A probe mount that rolls ±3.6° rests on a lever's hardened 5 mm cross pin, and needs a hard contact point that can be replaced from above. From the mount's top face, an M3 thread runs 4.5 mm down through aluminium into a notch, the pin's crest lies 5.5 mm down with the mount level, and the top face is free for 2.8 mm round the thread's axis. The contact is 16.5 mm from the roll axis and carries the return spring's 760 N mm and the cable's 400 N mm, so (760 + 400) / 16.5 = 70 N upward; it must slide smoothly on the pin in clean-room air, and 300 a year are needed.

The contact is made as a screw with its own hard tip. The head seats on the mount's top and the shank is 5.5 mm long, so the tip stands 1 mm out of the thread and meets the pin with no setting.

A flat tip would bear on its edge as soon as the mount rolled. This one is ground to a sphere of 5 mm radius. Over 3.6° the contact wanders only 5 × sin 3.6° = 0.3 mm, well inside the 2.3 mm tip. Contact pressure is estimated at 2800 MPa, still to be tested, which soft steel would not bear.

So the screw is turned from 16MnCr5 and only its tip is case-hardened; the thread is stopped off and stays tough. It is nickel-plated against rust, but the sphere must not keep its nickel: sliding under 2800 MPa, the layer would flake, roughen the contact and shed particles into the clean-room air. So the sphere is ground to its final 5.5 mm length after plating, down to bare hardened steel, and a film of clean-room grease keeps rust off it and lets it slide.

The tip's 2.3 mm passes through the 2.5 mm core of the M3 thread. A neck of the same diameter under the head lets the head seat flat. The head is 4.7 mm across, inside the free area, with a 0.8 mm screwdriver slot.

The part in FreeCAD (millimetres):

```python
"""Mount screw. Its head seats on the mount, at z = 0."""

import math
import FreeCAD as App
import Part
from FreeCAD import Vector

CONTACT_HEAD = (4.7, 1.4, 2)
CONTACT_SCREW_D = 3
CONTACT_SCREW_L = 5.5
CONTACT_SLOT = (0.8, 0.7)
CONTACT_TIP_D, CONTACT_TIP_L, CONTACT_CROWN, CONTACT_NECK = 2.3, 1, 5, 1.1  # its hardened tip is ground to a sphere after nickel plating, down to bare steel, and rides greased on the nose pin
BUTTON_RIM, BUTTON_DOME = 0.15, 0.6  # a button head's rim in heights, and its dome's radius in diameters


def sagitta(radius, d):
    return radius - math.sqrt(radius ** 2 - d ** 2 / 4)


def turned_with_arc(points, radius):
    """An arc closes the outline, from its first point to its last.

    It bulges to the left on its way for a positive radius, to the right for a negative one.
    """
    points = [Vector(x, 0, z) for x, z in points]
    first, last = points[0], points[-1]
    chord = last - first
    left = Vector(-chord.z, 0, chord.x).normalize()
    rise = math.copysign(sagitta(abs(radius), chord.Length), radius)
    middle = (first + last) * 0.5 + left * rise
    arc = Part.Arc(last, middle, first).toShape()
    outline = Part.Wire(Part.makePolygon(points).Edges + [arc])
    return Part.Face(outline).revolve(Vector(0, 0, 0), Vector(0, 0, 1), 360)


(head, high, flat), r, neck, tip = CONTACT_HEAD, CONTACT_SCREW_D / 2, CONTACT_TIP_D / 2, -CONTACT_SCREW_L
shank = turned_with_arc([(0, tip), (0, 0), (neck, 0), (neck, -CONTACT_NECK), (r, -CONTACT_NECK), (r, tip + CONTACT_TIP_L + r - neck),
                         (neck, tip + CONTACT_TIP_L), (neck, tip + sagitta(CONTACT_CROWN, CONTACT_TIP_D))], -CONTACT_CROWN)
button = turned_with_arc([(flat / 2, high), (0, high), (0, 0), (head / 2, 0), (head / 2, BUTTON_RIM * high)], BUTTON_DOME * head)
width, depth = CONTACT_SLOT
slot = Part.makeBox(head, width, depth, Vector(-head / 2, -width / 2, high - depth))
screw = shank.fuse(button).removeSplitter().cut(slot)

result = screw
Part.show(result)
```
